In every joint of a six-axis robot a small solenoid presses a brake pin down, and something has to hold it over that pin. With 600 robots a year, 3600 are needed. Heights count from the housing's flat shelf, distances outward from the pin's axis. The pin's bush has a collar 13.5 mm across and 4 high. The shelf has two M3 threads at 1 mm, 11.5 mm to either side. The solenoid is 13 mm deep, 16 wide and 20 high, stands from 12 to 32, and its back face, at 9 mm, has M2 threads at heights 17 and 27. From height 18 up it passes a circuit board through a notch 18 mm wide. It weighs 27 g and pushes with 4 N. The place is dry and closed.

With 4 N to carry, the bracket needs only to be flat, square and quick to make. I laser cut it from 1.5 mm DC01, bend it once and zinc plate it. No press tool is needed.

The upright stands behind the solenoid and takes its two M2 screws. Two feet turn inward from it, under the solenoid, to the M3 threads. Each foot is 8 mm wide, and the 15 mm gap between them passes the bush's collar with 0.75 mm on each side. An arch 5 mm high between the feet leaves two short bends in one line.

Up to the solenoid's lower face the upright is 31 mm wide, to reach both feet. Above that it narrows to 16 mm, the solenoid's own width, and so clears the board's notch by 1 mm on each side.

The model, in build123d:

```python
"""Solenoid bracket."""

from functools import cache
from build123d import *

CLEAR = {2: 2.4, 3: 3.4, 4: 4.5, 5: 5.5, 6: 6.6, 10: 11}
SHEET_T = 1.5
BEND_R = 1
SOLENOID_Z, SOLENOID, SOLENOID_SCREWS = 12, (13, 16, 20), (17, 27)
ROD_X = 2.5
SOLENOID_BACK = ROD_X + SOLENOID[0] / 2
BRAKE_FOOT = (11, 8)
BRAKE_SCREW = (1, 11.5)
BRAKE_ARCH = 5
SIDEWAYS = Rot(0, 90, 0) * Rot(0, 0, 180)  # z along x, x along z


def pair(x, y, z):
    return [Pos(x, y, z), Pos(x, -y, z)]


ONWARD, BACKWARD = (Align.MIN, Align.CENTER), (Align.MAX, Align.CENTER)
BEND_TOP = SHEET_T + BEND_R


def solenoid_bracket_legs():
    """The feet, which end at the bend, and the upright, with x as its height."""
    width = 2 * BRAKE_SCREW[1] + BRAKE_FOOT[1]
    with BuildSketch() as feet:
        with Locations(*pair(-BEND_R, BRAKE_SCREW[1], 0)):
            Rectangle(*BRAKE_FOOT, align=BACKWARD)
        with Locations(*pair(BRAKE_SCREW[0] - SOLENOID_BACK, BRAKE_SCREW[1], 0)):
            Circle(CLEAR[3] / 2, mode=Mode.SUBTRACT)
    with BuildSketch() as upright:
        with Locations((BEND_TOP, 0)):
            Rectangle(SOLENOID_Z - BEND_TOP, width, align=ONWARD)
            Rectangle(SOLENOID_Z + SOLENOID[2] - BEND_TOP, SOLENOID[1], align=ONWARD)
            Rectangle(BRAKE_ARCH - BEND_TOP, width - 2 * BRAKE_FOOT[1], align=ONWARD, mode=Mode.SUBTRACT)
        with Locations(*[(z, 0) for z in SOLENOID_SCREWS]):
            Circle(CLEAR[2] / 2, mode=Mode.SUBTRACT)
    return feet.sketch, upright.sketch


def bent_bracket(foot, upright):
    """The upright's inner face is x = 0."""
    with BuildPart() as bracket:
        extrude(foot, SHEET_T)
        revolve(bracket.faces().group_by(Axis.X)[-1], Axis((-BEND_R, 0, BEND_TOP), (0, -1, 0)), 90)
        extrude(SIDEWAYS * upright, SHEET_T)
    return bracket.part


@cache
def make_solenoid_bracket():
    return bent_bracket(*solenoid_bracket_legs())


result = make_solenoid_bracket()
```
